In each of a vehicle's six flooded thrusters, this part carries the motor in the middle of the duct's inlet and must block little water; 3,600 a year, sea water to 100 m. With z along the axis toward the tail and 0 at the motor's side, a steel bearing tube 10.95 mm across runs through to z -15, and its flange, 34.5 across, lies at z -4 to 0, tapped M3 at 14 mm either side of the axis for long screws that come through from a nose cone, 40 mm across, at z -15; a 5.5 mm cable passes 12 mm from the axis, square to those screws. Inside, the duct's outer wall has a 46 mm radius from z 2.5 to 11.5 and is pierced for 2.9 mm tapping screws at z 7, every 90° from the cable's side; an inlet ring glued into the duct's mouth has a notch for this part at each screw, open toward the nose, 8.3 mm wide at z 2.5 and 7.4 at z 11.5, where it ends; thrust is 53 N either way and peak torque 0.6 N m.

Four arms join a 40 mm hub to the duct's screws. Each takes a quarter of the thrust, 13 N. Near the foot an arm is about 7 mm deep along z, but it slopes at about 40°, so square to its run it is 5.5 deep and 4.2 wide. With 12 mm to the wall, and 0.7 of a rectangle's modulus in its rounded, tapered section, that gives 13 x 12/(0.7 x 4.2 x 5.5²/6) = 10.5 MPa. Peak torque pushes each arm sideways with 0.6/(4 x 0.046) = 3.3 N, which adds about 4 MPa. Both together are about a quarter of polycarbonate's yield stress, 60 MPa. So the arms can be thin, with a round nose and a tapered tail along the flow.

They slope from z -11 at the hub to 2.5 at the feet. The mould parts along their thickest line, so both sides draw.

The bearing tube's flange drops into a round seat with 0.15 mm of play, and the long nose screws clamp the base between flange and cone. Behind the seat the hub is cored out to walls and a web of about 2.5 mm, with bosses left round the tube and the two screws; a solid hub would sink.

A pin in the mould forms each foot's pilot hole, 2.5 mm wide and 10 deep; it lies across the mould's pull, so it sits on a slide that draws it outward first. The feet taper by 3° for release, and to match the inlet ring's notches with 0.15 mm of play on each side.

The part in build123d (millimetres):

```python
"""Motor base."""

import math
from build123d import *

CLEAR = {2: 2.4, 2.5: 2.9, 3: 3.4, 4: 4.5, 5: 5.5}  # clearance holes
LEAD_IN = 0.5
DRAFT, SEAT_DRAFT, SHUT_DRAFT = 1, 0.6, 3  # of the mouldings: on walls, in seats, and where the mould's halves shut on each other
MOULD_PLAY = 0.15
PILOT_D = 2.5
LIP_SEAT_R = 46
HUB_R = 20
BASE_Z = -15
CONE_WALL = 2.5
FOOT_X, FOOT_Z, FOOT_W = (34, LIP_SEAT_R - MOULD_PLAY), (2.5, 11.5), 8
DUCT_SCREW_Z = 7
DUCT_PILOT = 10
ARM_Z, ARM_NOSE = -11, 2  # each arm is thickest on a line from there on the hub to its foot
ARM = [(HUB_R - 2, 9, 4.2), (FOOT_X[0] + 3, 4.5, 4.2)]  # radius, chord behind that line, thickness
BASE_WEB, BASE_BOSS_R, NOSE_BOSS = 2.5, 7.8, 7.2
NOSE_SCREW_Y = 14
LEAD_X, LEAD_HOLE = 12, 6.5  # where the motor's cable leaves
STEM_D = 10.95
STEM_FLANGE_D = 34.5
STEM_FLANGE_T = 4
UP, DOWN = (Align.CENTER, Align.CENTER, Align.MIN), (Align.CENTER, Align.CENTER, Align.MAX)


def mirrored(half, axis="x"):
    """A whole outline from its half; the other half lies at -x or -y."""
    return half + [(-x, y, *r) if axis == "x" else (x, -y, *r) for x, y, *r in reversed(half)]


def outline(corners):
    """A face through corners (x, y, radius)."""
    spans = []
    for before, (x, y, *radius), after in zip(corners[-1:] + corners[:-1], corners, corners[1:] + corners[:1]):
        corner, r = Vector(x, y), sum(radius)
        a, b = ((Vector(*p[:2]) - corner).normalized() for p in (before, after))
        half = math.radians(a.get_angle(b)) / 2
        spans.append((corner + a * (r / math.tan(half)), corner + (a + b).normalized() * (r / math.sin(half) - r), corner + b * (r / math.tan(half))) if r else (corner,))
    edges = []
    for span, following in zip(spans, spans[1:] + spans[:1]):
        edges += [Edge.make_three_point_arc(*span)] if len(span) > 1 else []
        edges.append(Edge.make_line(span[-1], following[0]))
    face = Face(Wire(edges))
    return face if face.normal_at().Z > 0 else -face


def turned(profile):
    """The section (radius, z) of a round piece, ready to revolve about z."""
    return Plane.XZ * outline(profile)


def lean(height, angle=DRAFT):
    return height * math.tan(math.radians(angle))


def core_pin(d, depth):
    """The room of a drafted hole, d across half way down; its mouth lies at z = 0."""
    with BuildPart() as pin:
        Cone(d / 2 - lean(depth / 2, SEAT_DRAFT), d / 2 + lean(depth / 2, SEAT_DRAFT), depth, align=DOWN)
    return pin.part


def strut(radius, z, nose, chord, thickness):
    """The section of an arm at that radius: thickest at z, with a round nose before it and a tapered tail."""
    half, tail = thickness / 2, 0.7 * thickness / 2
    return Plane.YZ.offset(radius) * outline(mirrored([(0.8 * half, z - nose, min(0.8 * half, nose)), (half, z), (tail, z + chord, 0.95 * tail)]))


def arm_line(radius):
    return ARM_Z + (FOOT_Z[0] - ARM_Z) * (radius - HUB_R) / (FOOT_X[0] - HUB_R)


NOSE_SCREWS = [(0, -NOSE_SCREW_Y), (0, NOSE_SCREW_Y)]

foot_h, floor, seat = FOOT_Z[1] - FOOT_Z[0], -STEM_FLANGE_T, STEM_FLANGE_D / 2 + MOULD_PLAY
with BuildPart() as arm:
    with BuildSketch(Plane.XY.offset(FOOT_Z[0])):
        with Locations((FOOT_X[0], 0)):
            Rectangle(20, FOOT_W, align=(Align.MIN, Align.CENTER))
    extrude(amount=foot_h, taper=SHUT_DRAFT)
    with Locations((0, 0, FOOT_Z[0])):  # the foot lies against the duct's outer wall
        Cone(FOOT_X[1], FOOT_X[1] - lean(foot_h), foot_h, align=UP, mode=Mode.INTERSECT)
    chamfer(arm.edges().group_by(Axis.Z)[-1], LEAD_IN)
    loft([strut(radius, arm_line(radius), ARM_NOSE, chord, thickness) for radius, chord, thickness in ARM], ruled=True)
    with Locations(Plane((FOOT_X[1], 0, DUCT_SCREW_Z), z_dir=(1, 0, 0))):
        add(core_pin(PILOT_D, DUCT_PILOT), mode=Mode.SUBTRACT)
with BuildPart() as base:
    revolve(turned([(0, BASE_Z), (HUB_R - lean(ARM_Z - BASE_Z), BASE_Z), (HUB_R, ARM_Z), (HUB_R - lean(-ARM_Z), 0), (seat + lean(-floor), 0), (seat, floor), (0, floor)]), Axis.Z)
    with PolarLocations(0, 4):
        add(arm.part)
    with BuildSketch(Plane.XY.offset(BASE_Z)) as hollow:  # cored out round the bosses for the bearing tube and the two screws
        Circle(HUB_R - CONE_WALL)
        Circle(BASE_BOSS_R, mode=Mode.SUBTRACT)
        for _, y in NOSE_SCREWS:
            SlotCenterPoint((0, y + math.copysign(4, y)), (0, y), NOSE_BOSS, mode=Mode.SUBTRACT)
        fillet([v for v in hollow.vertices() if abs(math.hypot(v.X, v.Y) - HUB_R + CONE_WALL) < 0.01 and abs(v.Y) > 1], 1.2)
    extrude(amount=floor - BASE_WEB - BASE_Z, taper=DRAFT, mode=Mode.SUBTRACT)
    with Locations((0, 0, BASE_Z)):
        Cone(STEM_D / 2 + MOULD_PLAY + lean(floor - BASE_Z, SEAT_DRAFT), STEM_D / 2 + MOULD_PLAY, floor - BASE_Z, align=UP, mode=Mode.SUBTRACT)
    with Locations(*[Plane((x, y, BASE_Z), z_dir=(0, 0, -1)) for x, y in NOSE_SCREWS]):
        add(core_pin(CLEAR[3], floor - BASE_Z), mode=Mode.SUBTRACT)
    with Locations((LEAD_X, 0)):
        Hole(LEAD_HOLE / 2)

result = base.part
```
